- Purpose: give an underwater vehicle its last bit of lift at the stern, one to port and one to starboard, and let the team trim it at the poolside.
- Lift: about 0.5 kg each in fresh water, unchanged at 30 m (3 bar).
- Sits under a deck strut 26 mm wide and 8 mm thick. The strut has two M5 threads on its middle line, 50 mm apart.
- Midway between those threads a cable tie, 4.8 x 1.3 mm, may pass round the strut, between strut and block.
- Inboard of the struts, beside the block's upper half, is the ring of an upright thruster, 94 mm across. Its axis is 64 mm from each strut's middle line and, measured along that line from midway between the threads, 79 mm aft to port and 103 mm aft to starboard.
- M5 x 90 screws with washers of 25 x 1.5 mm are in stock.
- Yearly need: two, interchangeable between the sides.

Lift without a pressure housing means closed-cell foam. I choose a rigid grade of 100 kg/m³ that bears 10 bar, over three times the pressure at 30 m. It also cuts easily, so the team can shave it in the pool.

A block of 84 x 84 x 82 mm with 14 mm corners holds 0.56 litres. Less its own weight, that lifts 0.56 x 0.9 = 0.50 kg. The height follows from the screws: 90 mm less 82 mm of foam and a 1.5 mm washer leaves 6.5 mm of thread in the deck.

The block is milled from a slab. Its two 7 mm holes pass the M5 screws loosely. They lie 16 mm off the block's middle, so most of the foam hangs to one side of the strut. That side must point outboard: the port block then clears the thruster's ring by 12 mm, but turned inboard it would run 6 mm into it. A groove 8 mm wide and 2 mm deep across the top lets the tie through. The outline is symmetric, so one shape serves both sides.

The model, in FreeCAD:

```python
"""Trim foam."""

import FreeCAD as App
import Part
from FreeCAD import Vector

ENDS = (-1, 1)
FOAM = (84, 84, 82)
FOAM_HOLES = 50
FOAM_OFFSET = 16
FOAM_HOLE = 7
FOAM_GROOVE = (8, 2)  # lets a tie round the strut


def make_trim_foam():
    foam = Part.makeBox(*FOAM, Vector(FOAM_OFFSET - FOAM[0] / 2, -FOAM[1] / 2, 0))
    corners = [e for e in foam.Edges if e.BoundBox.ZLength > FOAM[2] / 2]
    foam = foam.makeFillet(14, corners)
    holes = [
        Part.makeCylinder(FOAM_HOLE / 2, FOAM[2] + 2, Vector(0, end * FOAM_HOLES / 2, -1))
        for end in ENDS
    ]
    groove = Part.makeBox(
        FOAM[0] + 2,
        FOAM_GROOVE[0],
        2 * FOAM_GROOVE[1],
        Vector(FOAM_OFFSET - FOAM[0] / 2 - 1, -FOAM_GROOVE[0] / 2, FOAM[2] - FOAM_GROOVE[1]),
    )
    return foam.cut(holes + [groove])


result = make_trim_foam()
Part.show(result)
```
